- Covers the left end of a laser cutter's gantry, over two mirrors and the tube's end.
- Datum: 0.5 mm outside the hood's left edge (u outward), the gantry's front (y), the deck's underside (z up).
- Gantry: 510 mm deep. Hood: top at z = 223.
- Deck rim: outer face at u = 208.8, M4 nuts at z = 20, y = 55, 255 and 455.
- Mirrors: u = 106, z = 170, at y = 55 and 375. Adjusters reach u = 140 and need a hand from above.
- Tube: 80 mm across, axis at y = 375, ending at u = 50. It must lift straight out.
- Two hatches, 164 x 180, centred at u = 82, y = 93 and 388, M4 screws 154 apart along y.
- A ledge 44 mm wide is welded under the inner edge, from u = -22 to 22 and y = 8 to 317.
- Must be earthed by an M5 stud.
- 150 a year.

The cap is a light cover, so 1.2 mm DC01 will do, laser cut and folded twice: an upright rim outside the deck, a leaning side and a flat top level with the hood. The lean still leaves about 40 mm beside the mirror adjusters.

An opening under each hatch, 129 x 160 mm, lets a hand reach the mirror. It starts 25 mm from the inner edge, clear of the ledge, which ends at 22 mm. Small ears in its ends carry pressed-in M4 nuts, as the sheet is too thin to tap.

The top covers the last 50 mm of the tube. A slot 100 mm wide therefore runs from the rear opening out through the inner edge, and the 80 mm tube lifts straight up once the hatch is off. Three 5.5 mm holes fix the rim, and a 5 mm hole takes the earth stud. Edges are broken by 0.3 mm.

The part in CadQuery (millimetres):

```python
"""Left cap. With its rear hatch off and the lid open, the tube lifts straight out. The right one carries the beacon.

Here x runs to the right from the gantry's middle, y to the rear from the nozzle's axis, and z up from the floor.
The brief's u is -x - 735, its y is y + 55, and its z is z - 960.
"""

import cadquery as cq

CLEAR = {3: 3.4, 4: 4.5, 5: 5.5, 6: 6.6, 8: 9}
CLINCH_HOLE = 5.4
STUD_HOLE = 5
THIN = 1.2
EDGE_BREAK = 0.3  # on the cut edges of sheets that a hand meets
GANTRY_Y, GANTRY_TOP, GANTRY_BOTTOM = (-55, 455), 1183, 960
CAP_IN, CAP_OUT, CAP_KNEE, CAP_TOP_OUT = 735, 945, 1042, 905
CAP_SCREW_Y = (0, 200, 400)
CAP_SCREW_Z = 980
LEDGE_HALF = 22
TOP_HATCH, TOP_HATCH_PITCH, TOP_HATCH_LAP, TUBE_WAY = (164, 180), 154, 10, 100
TUBE_HATCH_Y, MIRROR_HATCH_Y = 333, 38
TUBE_Y = 320
TOP_HATCH_X = CAP_IN + TOP_HATCH[0] / 2
EARTH_STUD = (320, 1018)
CAP_LINE = [(-CAP_IN, GANTRY_TOP), (-CAP_TOP_OUT, GANTRY_TOP), (-CAP_OUT, CAP_KNEE), (-CAP_OUT, GANTRY_BOTTOM)]
LEDGE_TOP = GANTRY_TOP - THIN


def inset(line, t):
    """An open line moved by t to its left."""
    normals = [(cq.Vector(*b) - cq.Vector(*a)).normalized().cross(cq.Vector(0, 0, -1)) for a, b in zip(line, line[1:])]
    pairs = zip([normals[0], *normals], [*normals, normals[-1]])
    return [(cq.Vector(*p) + (m + n) * (t / (1 + m.dot(n)))).toTuple()[:2] for p, (m, n) in zip(line, pairs)]


def hatch_opening(y):
    """Under a top hatch, with an ear for each of its two clinch nuts."""
    inner, outer, end = LEDGE_HALF + 3 - TOP_HATCH[0] / 2, TOP_HATCH[0] / 2 - TOP_HATCH_LAP, TOP_HATCH[1] / 2 - TOP_HATCH_LAP
    ear = TOP_HATCH_PITCH / 2 - TOP_HATCH_LAP
    edge = [(outer, end), (TOP_HATCH_LAP, end), (TOP_HATCH_LAP, ear), (-TOP_HATCH_LAP, ear), (-TOP_HATCH_LAP, end), (inner, end)]
    place = cq.Plane(origin=(-TOP_HATCH_X, y, GANTRY_TOP), xDir=(-1, 0, 0), normal=(0, 0, 1))
    return (
        cq.Workplane(place)
        .polyline([*edge, *[(px, -py) for px, py in edge[::-1]]])
        .close()
        .extrude(-THIN)
        .edges("|Z")
        .fillet(4)
    )


# The sheet, bent at an inner radius of its thickness
width = GANTRY_Y[1] - GANTRY_Y[0]
inside = inset(CAP_LINE, THIN)
cap = cq.Workplane("XZ", origin=(0, GANTRY_Y[1], 0)).polyline(CAP_LINE + inside[::-1]).close().extrude(width)
for line, radius in ((inside, THIN), (CAP_LINE, 2 * THIN)):
    for x, z in line[1:-1]:
        bend = cq.selectors.NearestToPointSelector((x, sum(GANTRY_Y) / 2, z))
        cap = cap.edges("|Y").edges(bend).fillet(radius)

# Hatch openings, and the tube's way out through the ledge
for y in (TUBE_HATCH_Y, MIRROR_HATCH_Y):
    cap = cap.cut(hatch_opening(y))
cap = cap.cut(
    cq.Workplane("XY")
    .box(TOP_HATCH_X - CAP_IN, TUBE_WAY, THIN, centered=False)
    .translate((-TOP_HATCH_X, TUBE_Y - TUBE_WAY / 2, LEDGE_TOP))
)


def is_rim(edge):
    """True on the sheet's outline and openings, but not across its thickness or along its bends."""
    across = abs(edge.Length() - THIN) < 1e-3
    along_bend = abs(edge.Length() - width) < 1e-3 and edge.Center().z > GANTRY_BOTTOM + 1
    return not across and not along_bend


cap = cap.edges().filter(is_rim).chamfer(EDGE_BREAK)

# Screw, earth stud and clinch nut holes stay square
side_plane = cq.Workplane("YZ", origin=(-CAP_OUT, 0, 0))
screws = side_plane.pushPoints([(y, CAP_SCREW_Z) for y in CAP_SCREW_Y]).circle(CLEAR[5] / 2).extrude(THIN)
stud = side_plane.pushPoints([EARTH_STUD]).circle(STUD_HOLE / 2).extrude(THIN)
clinch_nuts = (
    cq.Workplane("XY", origin=(-TOP_HATCH_X, 0, GANTRY_TOP))
    .pushPoints([(0, y + s * TOP_HATCH_PITCH / 2) for y in (TUBE_HATCH_Y, MIRROR_HATCH_Y) for s in (-1, 1)])
    .circle(CLINCH_HOLE / 2)
    .extrude(-THIN)
)

result = cap.cut(screws).cut(stud).cut(clinch_nuts)
```
